- Carries, cools and earths the works of a spin coater that one person lifts; 300 a year.
- (x,y) in mm from centre line, to the right, and from case front.
- Lies on a tray, flat within x ±107, y 2–307. M4 from below: (±72,110/296), feet (±97.5,20/277), hatch (±50,151/211).
- Threaded parts on top: M5 posts (±42,139/223), taking 50 N together; M3 supply (-80.5/36.5,36.5/113.5).
- Flanged parts on top: M3 drive (-49/39,250/290), resistor (±26,228), filter (82,175/225); M4 brackets (±22,137), (-67,203/261); M2 buzzer (-84/-54,136), its Ø24 body hanging 3.5 down.
- M3 hood screws pass upward: (±55,14), (±97.5,137).
- Earth studs M4: (60,254), (92,105), (55,290).
- Passing through: vacuum collar Ø62 at (0,181), removable downward with two fittings reaching 40 from its axis, 25° to either side of -x; drain pipe M16×1 (-70,176); vent Ø10 (-87.5,210); screwdriver (-80,253).
- Rear port at x -91 reaches forward to y 289.

One flat plate gives every unit a common seat, a path for heat and a path to earth. Aluminium 5052 of 6 mm weighs about 0.9 kg; steel of the same size would weigh 2.6 kg, which matters in a machine that is carried.

The thickness keeps the motor stand steady. Taken as a beam between the feet, with only the 112 mm of plate beside the window, it sags 50 x 257³ / (48 x 70,000 x 2,016) = 0.13 mm under 50 N. At 3 mm it would sag eight times as much. It also gives M4 screws a full thread without nuts.

The screws of posts and supply are countersunk from beneath, so the plate lies flat on the tray. The M5 sinks are 2.9 mm deep and leave 3.1 mm under the head.

The window of 100 x 68 mm lets the vacuum collar out downward with its fittings. The rear left corner is notched round the vacuum port. Outline and large windows are laser-cut; the small holes are drilled in a jig, and tapped where they take threads.

The part in build123d (millimetres):

```python
"""Chassis. Origin: its underside, below the middle of the case's front."""

from build123d import *

WIDTH = 255
FOOT_X, FOOT_FRONT_Y = 97.5, 20
FOOT_REAR_Y = 277
AXIS_Y = 181  # spindle, bowl and window
HOOD_T = 2  # the hood's sheet
HATCH_SCREWS = [(x, AXIS_Y + y) for x in (-50, 50) for y in (-30, 30)]
TAB_NUT = 12
FRONT_TAB_X = 55
BRACKET_Y = 137
BRACKET_NUT = 28
CORNER_R = 4  # corners of chassis and brackets
CLEAR = {2: 2.4, 3: 3.4, 4: 4.5, 5: 5.5}  # ISO 273 clearance holes
SINK = 2.24  # ISO 10642 head diameter over thread diameter
STUD_HOLE = 4  # M4 clinch studs, reamed
CHASSIS_W, CHASSIS_T = 212, 6
CHASSIS_FRONT_Y, CHASSIS_REAR_Y = 5, 304
CHASSIS_NOTCH_X, CHASSIS_NOTCH_Y = -79, 286  # clears the vacuum port
CHASSIS_WINDOW_W, CHASSIS_WINDOW_L, CHASSIS_WINDOW_R = 100, 68, 25  # passes air, and the vacuum collar with its fittings
CHASSIS_SCREWS = [(x, y) for x in (-72, 72) for y in (110, 296)]
POST_PITCH = 84
DRAIN_X = -70
DRAIN_Y = 176
PIPE_THREAD = 16
VALVE_WALL_X = -100  # the bracket's inner face
VALVE_BRACKET_SCREWS = [(-67, 203), (-67, 261)]
VALVE_Y = 210
VALVE_W = 25
VALVE_VENT_HOLE = 11.5
VALVE_X = VALVE_WALL_X + VALVE_W / 2
SWITCH_Y = 245
TRIM_X = -80
TRIM_Y = SWITCH_Y + 8
TRIM_HOLE = 10  # through base, chassis and bracket; it passes a screwdriver, but no finger
SUPPLY_X, SUPPLY_Y = -22, 75
SUPPLY_HOLES = [(x, y) for x in (-58.5, 58.5) for y in (-38.5, 38.5)]
DRIVE_X, DRIVE_Y = -5, 270
DRIVE_HOLES = [(x, y) for x in (-44, 44) for y in (-20, 20)]
RESISTOR_Y = 228
RESISTOR_PITCH = 52
FILTER_X, FILTER_Y = 82, 200
FILTER_PITCH = 50
BOARD_BRACKET_SCREWS = [(-22, 137), (22, 137)]
EARTH_STUDS = [(60, 254), (92, 105), (55, 290)]  # the cord's earth; the bonds of supply and hood; of the rear panel
BUZZER_X, BUZZER_Y = -69, 136  # it looks down through chassis and base
BUZZER_PITCH = 30
BUZZER_WINDOW = 24.5


def square_of(pitch):
    return [(x * pitch / 2, y * pitch / 2) for x in (-1, 1) for y in (-1, 1)]


FEET = [(x, y) for x in (-FOOT_X, FOOT_X) for y in (FOOT_FRONT_Y, FOOT_REAR_Y)]
WALL_X = WIDTH / 2 - HOOD_T
HOOD_SCREWS = [(s * FRONT_TAB_X, HOOD_T + TAB_NUT) for s in (-1, 1)] + [(s * (WALL_X - BRACKET_NUT), BRACKET_Y) for s in (-1, 1)]
POSTS = [(x, AXIS_Y + y) for x, y in square_of(POST_PITCH)]
SUPPLY_SCREWS = [(SUPPLY_X + x, SUPPLY_Y + y) for x, y in SUPPLY_HOLES]
DRIVE_SCREWS = [(DRIVE_X + x, DRIVE_Y + y) for x, y in DRIVE_HOLES]
RESISTOR_SCREWS = [(s * RESISTOR_PITCH / 2, RESISTOR_Y) for s in (-1, 1)]
FILTER_SCREWS = [(FILTER_X, FILTER_Y + s * FILTER_PITCH / 2) for s in (-1, 1)]
BUZZER_SCREWS = [(BUZZER_X + s * BUZZER_PITCH / 2, BUZZER_Y) for s in (-1, 1)]

with BuildPart() as chassis:
    with BuildSketch() as outline:
        half = CHASSIS_W / 2
        Polygon((-half, CHASSIS_FRONT_Y), (half, CHASSIS_FRONT_Y), (half, CHASSIS_REAR_Y), (CHASSIS_NOTCH_X, CHASSIS_REAR_Y),
                (CHASSIS_NOTCH_X, CHASSIS_NOTCH_Y), (-half, CHASSIS_NOTCH_Y), align=None)
        fillet(outline.vertices(), CORNER_R)
        with Locations((0, AXIS_Y)):
            RectangleRounded(CHASSIS_WINDOW_W, CHASSIS_WINDOW_L, CHASSIS_WINDOW_R, mode=Mode.SUBTRACT)
    extrude(amount=CHASSIS_T)
    with Locations((DRAIN_X, DRAIN_Y)):
        Hole(PIPE_THREAD / 2)  # M16 x 1
    with Locations((VALVE_X, VALVE_Y)):
        Hole(VALVE_VENT_HOLE / 2)
    with Locations((BUZZER_X, BUZZER_Y)):
        Hole(BUZZER_WINDOW / 2)
    with Locations((TRIM_X, TRIM_Y)):
        Hole(TRIM_HOLE / 2)
    with Locations(*BUZZER_SCREWS):
        Hole(2 / 2)  # M2
    with Locations(*FEET, *CHASSIS_SCREWS, *HATCH_SCREWS, *VALVE_BRACKET_SCREWS, *BOARD_BRACKET_SCREWS):
        Hole(4 / 2)  # M4
    with Locations(*EARTH_STUDS):
        Hole(STUD_HOLE / 2)
    with Locations(*DRIVE_SCREWS, *RESISTOR_SCREWS, *FILTER_SCREWS):
        Hole(3 / 2)  # M3
    with Locations(*HOOD_SCREWS):
        Hole(CLEAR[4] / 2)
    for d, places in ((5, POSTS), (3, SUPPLY_SCREWS)):
        with Locations(*[Pos(x, y) * Rot(180, 0, 0) for x, y in places]):
            CounterSinkHole(CLEAR[d] / 2, SINK * d / 2, counter_sink_angle=90)

result = chassis.part
```
